In a small solar tracker, a servo tilts the panel's carrier through this side piece. Datum: the tilt axis, with "up" toward the carrier.

The part must:
- bolt to a double-arm horn, 36 mm from tip to tip, by two 2 mm tapping screws 13.7 mm either side of the axis. They come from the horn's side and end in a 3 mm pad, 36 × 12 mm with a 4.5 mm hole on the axis, glued on the far face;
- let an M2 screw on the axis be fitted, head 3.8 mm;
- let a driver reach one of the servo's own screws, 8.6 mm up, with a 4 mm head, when the panel is level;
- carry the carrier's underside 13 mm up, where two slots of 10.25 × 3.25 mm lie 13 mm either side of the axis;
- pass on 0.15 N m at stall.

Yearly need: 3,000, for indoor use.

Stall torque loads each horn screw with 0.15 / 0.0274 = 5.5 N, so laser-cut 3 mm plywood is enough, with 1.5 mm pilot holes for the screws to cut into.

Two 4.5 mm holes pass the screw heads and a driver, one on the axis and one 8.6 mm up. There are 4.1 mm of wood between them and 2.1 mm above the upper one. The glued pad reaches only 6 mm up, so it leaves that hole open.

The top edge is 44 mm long. Two tabs, 10 mm wide, enter the carrier, and the edge beside them forms shoulders that set the carrier square at 13 mm. Below the axis the edge is an arc, 4 mm down at the ends and 9 mm in the middle, which keeps wood behind the whole pad. The lower corners are rounded to 3 mm.

The model, in CadQuery:

```python
"""Drive cheek."""

import cadquery as cq

PLY = 3
LEAD_IN = 0.4  # chamfer on the corners of a tab
SERVO_L = 22.8
SERVO_PITCH = 27.8
SERVO_AXIS = 6.1  # from the short end
SERVO_MID = SERVO_AXIS - SERVO_L / 2
SERVO_HOLES = [SERVO_MID - SERVO_PITCH / 2, SERVO_MID + SERVO_PITCH / 2]
HORN_SCREW_AT = 13.7
HORN_PILOT = 1.5
DRIVER_HOLE = 4.5  # passes an M2 screw's head and its driver
CHEEK_L = 44
CHEEK_H = 13  # from the axis to the carrier
CHEEK_SIDE = 4  # below the axis at its ends
CHEEK_DROP = 9  # below the axis in the middle
CHEEK_R = 3
CHEEK_TAB = 10
CHEEK_TAB_PITCH = 26


def tab(width, length=PLY):
    """A tab that points to +y."""
    return (
        cq.Workplane("XY")
        .box(width, length, PLY, centered=(True, False, False))
        .edges("|Z")
        .edges(">Y")
        .chamfer(LEAD_IN)
    )


def cheek_blank():
    """About the tilt axis, with two tabs for the carrier."""
    end = CHEEK_L / 2
    blank = (
        cq.Workplane("XY")
        .moveTo(-end, -CHEEK_SIDE)
        .lineTo(-end, CHEEK_H)
        .lineTo(end, CHEEK_H)
        .lineTo(end, -CHEEK_SIDE)
        .threePointArc((0, -CHEEK_DROP), (-end, -CHEEK_SIDE))
        .close()
        .extrude(PLY)
        .edges("|Z")
        .edges("<Y")
        .fillet(CHEEK_R)
    )
    for x in (-CHEEK_TAB_PITCH / 2, CHEEK_TAB_PITCH / 2):
        blank = blank.union(tab(CHEEK_TAB).translate((x, CHEEK_H, 0)))
    return blank


cheek = (
    cheek_blank()
    .faces(">Z")
    .workplane(origin=(0, 0, 0))
    .pushPoints([(0, 0), (0, SERVO_HOLES[1])])  # to the centre screw and, with the panel level, the servo's upper screw
    .hole(DRIVER_HOLE)
    .pushPoints([(-HORN_SCREW_AT, 0), (HORN_SCREW_AT, 0)])
    .hole(HORN_PILOT)
)

result = cheek
```
